In a small inductive sensor, this core gathers the coil's field, at about 0.7 MHz, and sends it forward. Heights run from its back face.

- Behind: a holder plate 7.8 mm across with a central peg, 1.2 mm in diameter and 1.6 mm high. The plate has two opposite slots, 1.8 mm wide, open from 2.4 mm off the axis outward.
- Around: a cap bore of 8.1 mm. In front: the cap's flat floor, which pushes the core back at assembly.
- Within: a wound bobbin 6 mm across and 2.8 mm high, with a 3.2 mm bore. A lug 1.6 mm wide on its lower flange reaches 3.5 mm from the axis and must stop it turning.
- Two coil leads and liquid resin must pass from front to back.
- Length: 4 mm at most.
- 100,000 a year.

MnZn ferrite carries the field at this frequency with little loss. It is pressed and sintered, then ground on the open face, so every hollow opens along the pressing axis.

The core is 7.8 mm across and 3.8 mm long. A 3 mm post enters the bobbin with 0.1 mm a side, and the skirt's 6.2 mm bore clears the flanges by the same. The winding room is 3 mm deep, so the 2.8 mm bobbin stays below the ground face and never meets the cap. Base and skirt are both 0.8 mm thick.

Two 1.8 mm slots run the full height and line up with the holder's. One takes the bobbin's lug, the other the leads, and resin flows through both. A 1.4 mm bore in the post takes the peg with 0.1 mm of play a side: ferrite is brittle and sintered sizes scatter, so the core is glued, never pressed. The front edge has a 0.2 mm chamfer.

CAD program (CadQuery, mm):

```python
"""Pot core."""

import cadquery as cq

corner_r = 0.2
core_d, core_h, core_base = 7.8, 3.8, 0.8
skirt_bore, post_d, post_bore = 6.2, 3, 1.4
lead_slot_w, lead_slot_r = 1.8, 2.4


def lead_slots():
    """Two slots through core and holder, for the coil's leads and the resin."""
    y = lead_slot_r + core_d / 2
    return (
        cq.Workplane("XY")
        .pushPoints([(0, y), (0, -y)])
        .rect(lead_slot_w, core_d)
        .extrude(core_h)
        .edges("|Z")
        .fillet(2 * corner_r)
    )


# winding room, open to the sensing face
winding_room = (
    cq.Workplane("XY")
    .workplane(offset=core_base)
    .circle(skirt_bore / 2)
    .circle(post_d / 2)
    .extrude(core_h)
)

core = (
    cq.Workplane("XY")
    .circle(core_d / 2)
    .extrude(core_h)
    .faces(">Z")
    .edges()
    .chamfer(corner_r)
    .faces(">Z")
    .workplane()
    .hole(post_bore)
    .cut(lead_slots())
    .cut(winding_room)
)

result = core
```
